This is the upper of two plates that hold a six-rotor drone's arms. Datum: aircraft centre, x across, y aft, mm.

Arm supports stand below on bearings every 60° from +x, at radius 106 and again at 153 (0°, 180°) or 185 (the rest). Each has M3 bolts 28.5 either side of the arm's axis and a 6 x 6 tab on it, and brings up to 1,255 N. Two braces have 6 x 2 tabs at (±12, ±106).

On top, with M3: battery sockets at (±43, 156), 36 x 16 bodies passing through, screws 48 apart; tray (±38.3, 100.3), (±67.7, -83.3); antennas (±9, ±194); autopilot (±24, -122), (±24, -174); radios (±130, ±28.5); isolators at radius 185, 18 either side of the 240° and 300° axes. These must come off from above.

Four regulators hang below the outer edge at (±135, ±87), screws 40 apart along it. Leads pass through. 150 a year.

The arm loads come in at the bolts, so the metal belongs on the lines between them. I make the plate a truss: two rings and twelve spokes, with 12 mm bars and R5 window corners. The windows save mass and let the leads through.

It is 2 mm 6061-T6, laser cut and anodised. One cut gives the outline, all holes and the tab slots, with 0.2 mm play (0.4 mm across the braces' 2 mm tabs) so that the tabs place each support before the bolts go in.

Arm bolts and regulator screws get 3.4 mm clearance holes. The points for units on top get 4.2 mm holes for press-in nuts and the tray's press-in standoffs, so each unit unscrews from above with nobody holding a nut below. A 4.2 mm hole leaves 3.9 mm of metal either side in a 12 mm bar.

Where units fall outside the truss, I add pads: round the two battery cut-outs of 36.6 x 16.6 mm, under the antennas' feet and at the autopilot's four points.

The battery cut-outs cut right through the two aft spokes beside them, so the pads must carry those spokes' load round. Pads that end at y = 142 would leave a strip only 5.7 mm wide ahead of each cut-out, less than half a bar. Both pads therefore reach forward to y = 135.7, which makes the strip 12 mm, as wide as the bars.

The part in build123d (millimetres):

```python
"""Deck."""

import math
from build123d import *

ARMS = range(0, 360, 60)
M3_CLEAR = 3.4
M3_CLINCH = 4.2
PLATE_T, BAR_W, CELL_R = 2, 12, 5
SADDLE_T = 6
BOLT_OFFSET = 28.5
TAB_W = 6
TAB_PLAY = 0.2
INNER_SADDLE, SIDE_SADDLE, CORNER_SADDLE = 106, 153, 185
BULKHEAD_TAB_PITCH = 24
TRAY_SCREW_OFFSET = 17
MAIN_X = 43
MAIN_Y = 156
MAIN_PITCH = 48
MAIN_BODY = (36, 16)
AVIONICS_Y = -148
DAMPER_PITCH = (48, 52)
MODULE_X = 130
GNSS_Y = 158
GNSS_D = 28
GNSS_PITCH = 18
MAST_T = 2
MAST_WEB = 25
MAST_SCREW = 36
MAST_TOE = 42
REGULATOR_PITCH = 40
ISOLATOR_PITCH = 36
ISOLATOR_ARMS = (240, 300)
FEEDS = (210, 330, 150, 30)


def polar(radius, angle, across=0.0):
    """The point so far out along that bearing, and so far to its left."""
    return Vector(radius, across).rotate(Axis.Z, angle)


def outer_saddle(angle):
    return CORNER_SADDLE if angle % 180 else SIDE_SADDLE


def inner_bolt(angle, side):
    return polar(INNER_SADDLE, angle, side * BOLT_OFFSET)


def outer_bolt(angle, side):
    return polar(outer_saddle(angle), angle, side * BOLT_OFFSET)


def rim_place(angle):
    """The middle of the frame's rim between this arm and the next, x outward."""
    start, end = outer_bolt(angle, 1), outer_bolt(angle + 60, -1)
    return Location((start + end) / 2, math.degrees(math.atan2(end.Y - start.Y, end.X - start.X)) - 90)


BOLTS = [bolt(angle, side) for angle in ARMS for bolt in (inner_bolt, outer_bolt) for side in (-1, 1)]
SADDLE_SPOTS = [Rot(0, 0, angle) * Pos(radius, 0) for angle in ARMS for radius in (INNER_SADDLE, outer_saddle(angle))]
BULKHEAD_Y = inner_bolt(60, 1).Y
TRAY_SCREWS = [polar(INNER_SADDLE, angle, side * TRAY_SCREW_OFFSET) for angle, side in ((60, 1), (120, -1), (240, -1), (300, 1))]
REGULATORS = [rim_place(angle - 30) for angle in FEEDS]  # two for 5 V, then 12 V for the radio and 12 V for the payload
REGULATOR_SCREWS = [(place * Pos(0, side * REGULATOR_PITCH / 2)).position for place in REGULATORS for side in (-1, 1)]
DAMPERS = [(x * DAMPER_PITCH[0] / 2, AVIONICS_Y + y * DAMPER_PITCH[1] / 2) for x in (-1, 1) for y in (-1, 1)]
UNIT_SCREWS = [*[(x, y) for x in (MODULE_X, -MODULE_X) for y in (-BOLT_OFFSET, BOLT_OFFSET)],
               *[polar(CORNER_SADDLE, angle, side * ISOLATOR_PITCH / 2) for angle in ISOLATOR_ARMS for side in (-1, 1)],
               *[(x + side * MAIN_PITCH / 2, MAIN_Y) for x in (-MAIN_X, MAIN_X) for side in (-1, 1)]]
MAST_SCREWS = [(side * GNSS_PITCH / 2, end * (GNSS_Y + MAST_SCREW)) for end in (-1, 1) for side in (-1, 1)]
DECK_NUTS = [*UNIT_SCREWS, *MAST_SCREWS, *DAMPERS]  # all that stands on the deck comes off from above


def cell(corners, margin, radius=CELL_R):
    """A window that leaves the margin along the lines between its corners; with a negative margin, an outline."""
    with BuildSketch() as window:
        Polygon(*corners, align=None)
        offset(amount=-margin, kind=Kind.INTERSECTION)
        fillet(window.vertices(), radius)
    return window.sketch


def bar(start, end, width):
    start, end = Vector(start), Vector(end)
    with BuildSketch() as strip:
        SlotCenterPoint((start + end) / 2, end, width)
    return strip.sketch


def frame_truss():
    """Two rings and twelve spokes through the saddle bolts, with a slot for each tab of the saddles and the bulkheads."""
    with BuildSketch() as truss:
        add(cell([outer_bolt(angle, side) for angle in ARMS for side in (-1, 1)], -BAR_W / 2, BAR_W / 2))
        add(cell([inner_bolt(angle, side) for angle in ARMS for side in (-1, 1)], BAR_W / 2), mode=Mode.SUBTRACT)
        for angle in ARMS:
            under_stub = [inner_bolt(angle, -1), outer_bolt(angle, -1), outer_bolt(angle, 1), inner_bolt(angle, 1)]
            between_stubs = [inner_bolt(angle, 1), outer_bolt(angle, 1), outer_bolt(angle + 60, -1), inner_bolt(angle + 60, -1)]
            add([cell(under_stub, BAR_W / 2), cell(between_stubs, BAR_W / 2)], mode=Mode.SUBTRACT)
        with Locations(*SADDLE_SPOTS):
            Rectangle(SADDLE_T + TAB_PLAY, TAB_W + TAB_PLAY, mode=Mode.SUBTRACT)
        with GridLocations(BULKHEAD_TAB_PITCH, 2 * BULKHEAD_Y, 2, 2):
            Rectangle(TAB_W + TAB_PLAY, PLATE_T + 2 * TAB_PLAY, mode=Mode.SUBTRACT)
    return truss.sketch


with BuildPart() as deck:
    with BuildSketch():
        add(frame_truss())
        with GridLocations(0, 2 * (GNSS_Y + MAST_WEB + MAST_T), 1, 2):
            RectangleRounded(GNSS_D + 2, 2 * (MAST_TOE - MAST_WEB - MAST_T), 4)
        with Locations((-MAIN_X, MAIN_Y), (MAIN_X, MAIN_Y)):  # a full bar ahead of each cut-out takes the cut spoke's load round
            RectangleRounded(MAIN_PITCH + BAR_W, MAIN_BODY[1] + 0.6 + 2 * BAR_W, 5)
        with Locations(*DAMPERS):
            Circle(BAR_W / 2)
        add([bar(damper, (damper[0], -INNER_SADDLE), BAR_W) for damper in DAMPERS[1::2]])
        with Locations((-MAIN_X, MAIN_Y), (MAIN_X, MAIN_Y)):
            RectangleRounded(MAIN_BODY[0] + 0.6, MAIN_BODY[1] + 0.6, 3, mode=Mode.SUBTRACT)
        with Locations(*BOLTS, *REGULATOR_SCREWS):
            Circle(M3_CLEAR / 2, mode=Mode.SUBTRACT)
        with Locations(*TRAY_SCREWS, *DECK_NUTS):
            Circle(M3_CLINCH / 2, mode=Mode.SUBTRACT)
    extrude(amount=PLATE_T)

result = deck.part
```
